- One side of the inner box of a water-cooled vacuum chamber: vacuum inside, cooling water outside.
- Datum: rear face of the door flange, x = 0; chamber's axis, y = z = 0.
- Front: meets the flange's rear face, which is solid from y = 310 to 340.
- Roof and floor walls: outer faces at z = ±335. Back wall: outer face at x = 665. All three butt against this wall's inner face.
- Outer jacket: inner face at y = 350. Water needs 10 mm between.
- Three stays, 20 wide and 600 long, tie wall to jacket at x = 140, 340 and 540.
- The hot zone inside reaches y = 299.4. Shields keep most of its 900 °C heat off the wall.
- Pressure: water at up to 0.25 MPa plus vacuum, 0.351 MPa in all, pushing inward.
- Vacuum below 5 × 10⁻⁵ mbar; no ports on this side.
- 25 a year.

The wall must stay tight and flat under 0.351 MPa, with water on one face and high vacuum on the other. I cut it from 304L plate. The grade resists the water, gives off little gas once pickled, and its low carbon keeps the weld seams from rusting.

The thickness follows from the widest free strip, 180 between two stays: 0.351 × 180² / (2 × 8²) = 89 MPa at 8 mm, against a yield of about 170. At 6 mm it would be 158 MPa, with almost no margin.

The plate is 665 × 670. It covers the edges of the roof, floor and back walls, so each corner seam can be welded from inside the box. A seam closed on the vacuum side leaves no crevice to hold air.

There are no holes, so laser cutting the outline is the only forming step. Its outer face stands at y = 340, which leaves the 10 for water.

The model, in build123d:

```python
"""Far wall, drawn flat: x runs back from the flange as in the chamber, y is the chamber's z, and z runs inward from the wet face, which stands at the chamber's y = 340."""

import math
from build123d import *

CUT = Mode.SUBTRACT
SHELL_H = 700
SHELL_L = 680
JACKET_T = 5
WATER_GAP = 10
WALL_T = 8
BOX_H = SHELL_H - 2 * (JACKET_T + WATER_GAP)
BOX_L = SHELL_L - JACKET_T - WATER_GAP


def span(size):
    return -size / 2, size / 2


xs = (0, BOX_L)
ys = span(BOX_H)
t = WALL_T
holes = ()
windows = ()
slots = ()

with BuildPart() as piece:
    with BuildSketch():
        with Locations((xs[0], ys[0])):
            Rectangle(xs[1] - xs[0], ys[1] - ys[0], align=Align.MIN)
        for x, y, d in holes:
            with Locations((x, y)):
                Circle(d / 2, mode=CUT)
        for x, y, length, width in windows:
            with Locations((x, y)):
                Rectangle(length, width, mode=CUT)
        for x, y, length, width in slots:
            with Locations((x, y)):
                SlotOverall(length, width, rotation=math.degrees(math.atan2(y, x)), mode=CUT)
    extrude(amount=t)

result = piece.part
```
